- Lid of a small cable box on a robot arm's root. A flexible conduit enters through it, with four cables inside.
- Datum: the box's lower left corner, seen from outside.
- Box: plastic, 27 x 98 mm outside, corner radius 7 mm. It has pilot holes for 2.9 mm tapping screws at (6, 6), (21, 6), (6, 92) and (21, 92).
- Conduit fitting: an elbow with a round stub, 20 mm in diameter and 2.5 mm long, centred at (13, 75). It is bonded in.
- The conduit sways with every arm movement and tugs at the fitting.
- Opened when cables are changed. Indoors, visible.
- 150 a year.

The conduit's opening takes up most of the width. A 20.2 mm hole in a 27 mm lid leaves only 2.9 mm on the narrow side. Printed plastic that thin could crack under the conduit's constant tugging, so the lid is 2 mm aluminium.

It is laser-cut, which gives the outline, the round opening and the screw holes in one step, then powder-coated black with the round opening plugged. A coat of 0.06 to 0.1 mm on the opening's wall would take 0.12 to 0.2 mm of the 0.2 mm that the stub has to spare, and the glue would hold only to paint. The outline follows the box, with the same 7 mm corners, so no edge stands out to catch a sleeve.

The fitting's 2.5 mm stub reaches right through the 2 mm sheet, which gives the bond the hole's full depth. Four 3.4 mm holes take the tapping screws. The upper pair lies 17 mm above the conduit's centre, close to where the pull arrives.

The part in CadQuery (millimetres):

```python
"""Cable lid. Seen from outside, x runs to the right and z up; the box's lower left corner is at x = 75, z = 26, and the lid's outer face at y = -47."""

import cadquery as cq

CLEAR = {2.5: 2.9, 2.9: 3.4, 3: 3.4, 4: 4.5, 5: 5.5, 6: 6.6, 8: 9, 10: 11}

SHEET_T = 2
CONDUIT_D = 20
ROOT_Y = 35
CABLE_BOX = (75, 102, 26, 124, 10)
LID_Y = -ROOT_Y - CABLE_BOX[4] - SHEET_T
CABLE_LID_SCREWS = [(x, z) for x in (CABLE_BOX[0] + 6, CABLE_BOX[1] - 6) for z in (CABLE_BOX[2] + 6, CABLE_BOX[3] - 6)]
LOOP_END = (88, 101)

x0, x1, z0, z1 = CABLE_BOX[:4]

lid = (
    cq.Workplane("XZ", origin=(0, LID_Y, 0))
    .moveTo((x0 + x1) / 2, (z0 + z1) / 2)
    .rect(x1 - x0, z1 - z0)
    .extrude(-SHEET_T)
    .edges("|Y")
    .fillet(7)
    .pushPoints([LOOP_END])
    .hole(CONDUIT_D + 0.2)
    .pushPoints(CABLE_LID_SCREWS)
    .hole(CLEAR[2.9])
)

result = lid
```
